- Load hook of a 680 kg hand hoist; it must swivel a full circle under load.
- Datum: shank axis Z, zero 0.5 mm clear of the swivel's lower face; the bowl lies on the positive side (mm).
- Swivel: two halves that close round the shank. Hole 16.6 across down to z=-12.5, then a flat ledge and a room 26 across and 11 long.
- Safety latch: pivots on a 3 mm rivet at x=-18.5, z=14, reaches 32 and folds inward by 56°. Its two spring coils leave 4.9 between them for the hook.
- Must admit a ring of 16 mm bar past the folded latch.
- 6.67 kN along the shank; no yield at 1.5 times.
- Outdoors; knocks and shock loads.
- 3,000 a year.

A hook should bend before it breaks, so I want tough steel, not the hardest. I forge it in 42CrMo4, temper it to about 34 HRC, then plate and bake it.

The section is egg-shaped, thicker towards the bowl, where the tension is highest. At its widest it is 26 mm deep and 22 thick, with its centre 30 mm from the load line. Bending gives 131 MPa and direct pull 15, so 146 MPa before curvature is counted, far below yield even at 1.5 times. Towards the tip the section tapers. Everything parts in the hook's own plane.

With the latch folded in, about 20 mm stays open for the ring.

The shank is a 16 mm neck with a 25 mm button, 10 thick. The button's flat face bears on the ledge with 6,670 / 274 mm² = 24 MPa, and square to the load, so it does not wedge the swivel's halves apart.

A 4.5 mm lug carries the latch's rivet and fits between the spring's coils.

The part in FreeCAD (millimetres):

```python
"""Bottom hook."""

from math import cos, radians, sin, tan
import FreeCAD as App
import Part
from FreeCAD import Vector

HOOK = [((8.3, 2), (-8.3, 2), 16.5), ((8.3, 8), (-8.2, 10), 16.5), ((12, 12.5), (-6.5, 18), 17), ((23, 19), (-1, 26), 18.5), ((33.5, 28), (7, 31.5), 20),
        ((40, 39), (13.5, 38), 21), ((42.5, 52), (16.5, 47.5), 22), ((39, 67), (14.5, 56), 22), ((30, 80), (10, 62.5), 22), ((17.5, 88), (4.5, 66), 22),
        ((3, 91), (-1, 67), 21), ((-12, 88), (-7, 65.5), 20), ((-24, 79.5), (-12.5, 62), 18.5), ((-32, 66.5), (-16.5, 56), 17), ((-35, 54.5), (-20, 49), 15),
        ((-37, 45.5), (-25, 42), 13), ((-40.5, 40), (-32, 36.5), 10.5), ((-42.5, 36), (-37.5, 33), 7.5), ((-42, 33), (-40, 32), 3)]
COLLAR_D, COLLAR_H = 22, 4.5
NECK_D, NECK_L, BUTTON_D, BUTTON_T = 16, 12.5, 25, 10
LATCH_AT = (-18.5, 14)
LUG_T = 4.5
LUG_R = 4.35
LUG_DRAFT = 6
RIVET_D = 3


def hook_section(outer, inner, thickness):
    """An egg, thickest toward the bowl; both halves lean in from the parting."""
    a, b = Vector(inner[0], 0, inner[1]), Vector(outer[0], 0, outer[1])
    width = (b - a).Length
    egg = min(0.12, (width / 17 - 1) * 0.3) if width > 17 else 0
    lean = (b - a).normalize() * 0.15
    halves = []
    for side in (Vector(0, 1, 0), Vector(0, -1, 0)):
        points = [
            a
            + (b - a) * ((1 - cos(radians(t))) / 2)
            + side * (thickness / 2 * sin(radians(t)) * (1 + egg * cos(radians(t))))
            for t in range(0, 181, 30)
        ]
        curve = Part.BSplineCurve()
        curve.interpolate(Points=points, InitialTangent=side + lean, FinalTangent=lean - side)
        halves.append(curve.toShape())
    return Part.Wire(halves)


def polygon_face(points):
    return Part.Face(Part.makePolygon(points + points[:1]))


hook = Part.makeLoft([hook_section(*row) for row in HOOK], True, False, False, 8)

# The latch lug narrows both ways from the parting, with a round eye at its end
x, z = LATCH_AT
inset = LUG_T / 2 * tan(radians(LUG_DRAFT))
parting = [
    Vector(px, 0, pz)
    for px, pz in [(x - 2.5, z - 3.5), (-8, COLLAR_H - 1.5), (0, COLLAR_H), (0, 23), (x - 1.2, z + 4.1)]
]
narrowed = []
for before, corner, after in zip(parting[-1:] + parting[:-1], parting, parting[1:] + parting[:1]):
    u = (corner - before).normalize()
    v = (after - corner).normalize()
    narrowed.append(corner + (v - u) * (inset / u.cross(v).Length))

lug_faces = []
for y in (-LUG_T / 2, LUG_T / 2):
    outline = [p + Vector(0, y, 0) for p in narrowed]
    lug_faces.append(polygon_face(outline))
    for i in range(len(parting)):
        lug_faces.append(polygon_face([parting[i - 1], parting[i], outline[i], outline[i - 1]]))
lug = Part.makeSolid(Part.Shell(lug_faces))

eye_r = LUG_R - inset
eye = polygon_face([
    Vector(x + r, y, z)
    for r, y in [(0, -LUG_T / 2), (eye_r, -LUG_T / 2), (LUG_R, 0), (eye_r, LUG_T / 2), (0, LUG_T / 2)]
]).revolve(Vector(x, 0, z), Vector(0, 1, 0), 360)

# Button, neck and collar: radius and height, from the shank's end
end = -NECK_L - BUTTON_T
shank = polygon_face([
    Vector(r, 0, h)
    for r, h in [
        (0, end), (BUTTON_D / 2 - 1, end), (BUTTON_D / 2, end + 1), (BUTTON_D / 2, -NECK_L),
        (NECK_D / 2, -NECK_L), (NECK_D / 2, 0),
        (COLLAR_D / 2, 0), (COLLAR_D / 2, COLLAR_H - 0.5), (7, COLLAR_H + 1), (0, COLLAR_H + 1),
    ]
]).revolve(Vector(0, 0, 0), Vector(0, 0, 1), 360)

rivet_hole = Part.makeCylinder(RIVET_D / 2, 2 * LUG_T, Vector(x, -LUG_T, z), Vector(0, 1, 0))

result = hook.fuse(lug.fuse(eye)).fuse(shank).cut(rivet_hole).removeSplitter()
Part.show(result)
```
